- Fixed axle of one roller in a heavy Mecanum wheel.
- Datum: roller middle, z toward the outer lug.
- Two iron lugs hold it, from z = ±126 to ±138, bored 28.1 mm. Outside each lug, the nearest wall is 19 mm from the axis.
- Two needle bearings without inner rings, for a 28 mm shaft, sit at z = ±94 to ±114.
- At the outer lug, a spacer with a 22 mm bore fills z = 119 to 126. A washer with a sleeve of 22 mm bore enters the lug from outside and takes an M10 countersunk screw.
- The lugs' spacing varies slightly, and the axle must not force them together. It goes in from the inner side.
- Load: 18 kN on the roller, 28 kN in shocks, anywhere between the bearings.
- 768 a year.

The needles run directly on the axle, so its surface is their raceway. That calls for 16MnCr5, turned from bright bar, case hardened on the shank and ground to 27.99 mm. Nose, thread and head stay soft, so the M10 thread does not turn brittle.

To leave the lugs unstressed, only one end is clamped. The shoulder at z = 119 presses the spacer on the outer lug, and the screw draws the washer against its other face. The 21.95 mm nose stops 1 mm short of the lug's outer face, so it never blocks the clamp. At the other end the 32 mm head stays 0.6 mm clear of its lug.

With the whole load over one bearing, that lug takes 16 kN, and the shank sees about 210 MPa. The nose's root, drilled for the thread, sees the same from bending, and the screw's pull of some 35 kN on its 300 mm² adds about 120 MPa. Shocks raise the shank to some 330 MPa and the root to some 450 MPa, against a yield of about 590 MPa in the quenched core. So the root has a 0.8 mm fillet and is the section to watch.

The model, in CadQuery:

```python
"""Roller axle. The needles run on its shank. Its shoulder clamps the spacer to the outer lug, and its nose lies in the washer's sleeve."""

import cadquery as cq

LUG_IN = 126
LUG_OUT = 138
AXLE_D, RACE_PLAY, AXLE_NOSE, NOSE_PLAY = 28, 0.01, 22, 0.05  # h6, the needles' raceway
CAP_D, CAP_T = 32, 8
SPACER_L = 7
HEAD_GAP = 0.6  # the axle is clamped to the outer lug, and floats in the inner one
PITCH = {3: 0.5, 4: 0.7, 5: 0.8, 6: 1, 8: 1.25, 10: 1.5, 12: 1.75, 14: 2, 16: 2, 20: 2.5}
TAP_DRILL = {3: 2.5, 4: 3.3, 5: 4.2, 6: 5, 8: 6.8, 10: 8.5, 12: 10.2, 14: 12, 16: 14, 20: 17.5}


def disc(d, z0, z1):
    """A round step between two heights."""
    return cq.Workplane("XY", origin=(0, 0, z0)).circle(d / 2).extrude(z1 - z0)


def rim(d, z):
    """Picks the round edge about z, given by its diameter and height."""
    return lambda e: (e.geomType() == "CIRCLE" and abs(2 * e.radius() - d) < 0.001
                      and (e.Center() - cq.Vector(0, 0, z)).Length < 0.001)


def drilled_depth(d, thread):
    return thread + 4 * PITCH[d]


AXLE_END, AXLE_THREAD, NOSE_FILLET, HEAD_FILLET = LUG_OUT - 1, 20, 0.8, 0.5
AXLE_SHOULDER, AXLE_HEAD = LUG_IN - SPACER_L, -LUG_OUT - HEAD_GAP

shank, nose = AXLE_D - RACE_PLAY, AXLE_NOSE - NOSE_PLAY
axle = (
    disc(CAP_D, AXLE_HEAD - CAP_T, AXLE_HEAD)
    .union(disc(shank, AXLE_HEAD, AXLE_SHOULDER))
    .union(disc(nose, AXLE_SHOULDER, AXLE_END))
)
axle = axle.faces("<Z or >Z").edges().chamfer(1)
axle = axle.edges().filter(rim(shank, AXLE_SHOULDER)).chamfer(0.5)
axle = axle.edges().filter(rim(nose, AXLE_SHOULDER)).fillet(NOSE_FILLET)
axle = axle.edges().filter(rim(shank, AXLE_HEAD)).fillet(HEAD_FILLET)
axle = (
    axle.faces(">Z").workplane()
    .cboreHole(TAP_DRILL[10], 10, AXLE_THREAD, drilled_depth(10, AXLE_THREAD))
)

result = axle
```
